- Body of a small high-speed spindle, held on a robot tool.
- Datum: its lower face; the axis is vertical.
- Below: a 34 mm ring whose 22 mm spigot reaches 25 mm up inside. Four M2.5 screws, at 45° on a 29 mm circle, come 5 mm past the datum.
- 608 bearing, 22 mm outside, at 26 to 33; it must float upward. Above it turn a locknut (15 mm over corners) and a 10 mm coupling hub, which go in from below.
- Motor mount: 27 mm disc at 56 to 62, put in from above, with a groove at 59 for M3 set screws. A 28 mm motor stands on it.
- Bracket: grips 34 mm from 3.5 to 27.5. A 3 mm dowel at the back, at 15.5, stands 2.5 mm in.
- Motor cover: thread M32 × 0.75, face at 80.
- Crash: 100 N upward.
- 150 a year.

Bearing, motor and spigot must share one axis, so the barrel is turned from 6061-T6 bar with its seats bored in line. It is 86 mm long and 34 mm across.

The 22 mm bore serves both spigot and bearing, and runs on to 34.5 mm. The bearing thus has 1.5 mm to float. An 18 mm bore follows, which passes locknut and coupling and leaves a shoulder for the motor mount at 56 mm. Above the mount the bore opens to 29 mm, 0.5 mm clear of the motor all round.

The wall at the bracket is 6 mm, enough for four M2.5 threads, 6.5 mm deep, and for a blind dowel hole 3 mm deep. The dowel holds an upward blow with 100 / (3 × 2.5) = 13 MPa on the aluminium.

The cover's thread stands on a 6 mm neck with a run-out groove. Its wall is only about 1 mm, which is enough for a cover. Two M3 set screws enter at 59 mm.

The part in build123d (millimetres):

```python
"""Barrel."""

from math import cos, hypot, radians, sin, tan
from build123d import *

EDGE = 0.3  # broken edge
LEAD = 0.5  # lead-in of pilots and seats
PITCH = {2: 0.4, 2.5: 0.45, 3: 0.5, 4: 0.7, 6: 1.0}
SET_SCREW = 3
B608 = (8, 22, 7)  # bore, outside, width
BARREL_Z = 112
SLEEVE_Z = 192
BARREL_D = 34
NOSE_SCREW = 2.5
NOSE_PCD = 29
NOSE_SCREWS = (45, 135, 225, 315)
UPPER_Z = 138
SHAFT_D, SEAT_D, BEARING_W = B608
SHOULDER_D = 18
FLOAT = 1.5
NUT_Z = UPPER_Z + BEARING_W
ADAPTER_Z = 168
ADAPTER_D = 27
ADAPTER_L = 6
ADAPTER_SCREWS = (30, 150)
MOTOR_BORE = 29
SLEEVE_THREAD = 32
SLEEVE_THREAD_L = 6
BAND_Z = 127.5
BARREL_DOWEL = 3


def circle_of(diameter, angles):
    return [(diameter / 2 * cos(radians(a)), diameter / 2 * sin(radians(a))) for a in angles]


def contour(*corners):
    """A turned contour of (diameter, z) from the bottom up. A third number chamfers that corner."""
    points = []
    for k, (d, z, *size) in enumerate(corners):
        if not size:
            points.append((d, z))
            continue
        for other in (corners[k - 1], corners[k + 1]):
            share = size[0] / hypot((other[0] - d) / 2, other[1] - z)
            points.append((d + (other[0] - d) * share, z + (other[1] - z) * share))
    return points


def bore(*corners):
    """The contour of a hollow. A third number on its first or last corner gives that mouth a lead-in."""
    (d0, z0, *first), *between, (d1, z1, *last) = corners
    start = [(d0 + 2 * first[0], z0), (d0, z0 + first[0])] if first else [(d0, z0)]
    end = [(d1, z1 - last[0]), (d1 + 2 * last[0], z1)] if last else [(d1, z1)]
    return contour(*start, *between, *end)


def section(points):
    """The half section between a contour and the axis."""
    points = [(0, points[0][1])] * (points[0][0] > 0) + list(points) + [(0, points[-1][1])] * (points[-1][0] > 0)
    with BuildSketch(Plane.XZ) as sketch:
        Polygon(*[(d / 2, z) for d, z in points], align=None)
    return sketch.sketch


def point_of(d):
    """Length of a twist drill's point."""
    return d / 2 / tan(radians(59))


def drill_depth(d, thread_length):
    return thread_length + 3 * PITCH[d]


def hole(*steps, point=False):
    """A stepped hole of (diameter, depth) that goes down from z = 0."""
    points, top = [], 0
    for d, depth in steps:
        points += [(d, -top), (d, -depth)]
        top = depth
    points += [(0, -top - point_of(steps[-1][0]))] * point
    with BuildPart() as tool:
        revolve(section(points[::-1]), Axis.Z)
    return tool.part


def tapped(d, length):
    return hole((d, length), (d - PITCH[d], drill_depth(d, length)), point=True)


def radial(angle, radius, z):
    """A place on the side of a round piece; its z points outward."""
    return Rot(0, 0, angle) * Location((radius, 0, z), (0, 90, 0))


def under(x, y, z):
    """A place on a face that looks down."""
    return Location((x, y, z), (180, 0, 0))


BARREL_L, BARREL_THREAD_L = SLEEVE_Z - BARREL_Z, 6.5
BARREL_TOP, BEARING_ROOF, ADAPTER_SEAT = BARREL_L + SLEEVE_THREAD_L, NUT_Z + FLOAT - BARREL_Z, ADAPTER_Z - BARREL_Z
SLEEVE_RELIEF_D, RELIEF_W = SLEEVE_THREAD - 1.1, 1.5
BARREL_SKIN = contour((0, 0), (BARREL_D, 0, EDGE), (BARREL_D, BARREL_L), (SLEEVE_RELIEF_D, BARREL_L), (SLEEVE_RELIEF_D, BARREL_L + RELIEF_W), (SLEEVE_THREAD, BARREL_L + RELIEF_W),
                      (SLEEVE_THREAD, BARREL_TOP, LEAD), (0, BARREL_TOP))
BARREL_BORE = bore((SEAT_D, 0, LEAD), (SEAT_D, BEARING_ROOF), (SHOULDER_D, BEARING_ROOF), (SHOULDER_D, ADAPTER_SEAT), (ADAPTER_D, ADAPTER_SEAT),
                   (ADAPTER_D, ADAPTER_SEAT + ADAPTER_L - LEAD), (MOTOR_BORE, ADAPTER_SEAT + ADAPTER_L), (MOTOR_BORE, BARREL_TOP, EDGE))
BARREL_DOWEL_HOLE = (BARREL_DOWEL + 0.1, 3)

with BuildPart() as barrel:
    revolve(section(BARREL_SKIN), Axis.Z)
    revolve(section(BARREL_BORE), Axis.Z, mode=Mode.SUBTRACT)
    with Locations(*[under(x, y, 0) for x, y in circle_of(NOSE_PCD, NOSE_SCREWS)]):
        add(tapped(NOSE_SCREW, BARREL_THREAD_L), mode=Mode.SUBTRACT)
    with Locations(*[radial(a, BARREL_D / 2, ADAPTER_SEAT + ADAPTER_L / 2) for a in ADAPTER_SCREWS]):
        add(hole((SET_SCREW, 5)), mode=Mode.SUBTRACT)
    with Locations(radial(90, BARREL_D / 2, BAND_Z - BARREL_Z)):
        add(hole(BARREL_DOWEL_HOLE, point=True), mode=Mode.SUBTRACT)

result = barrel.part
```
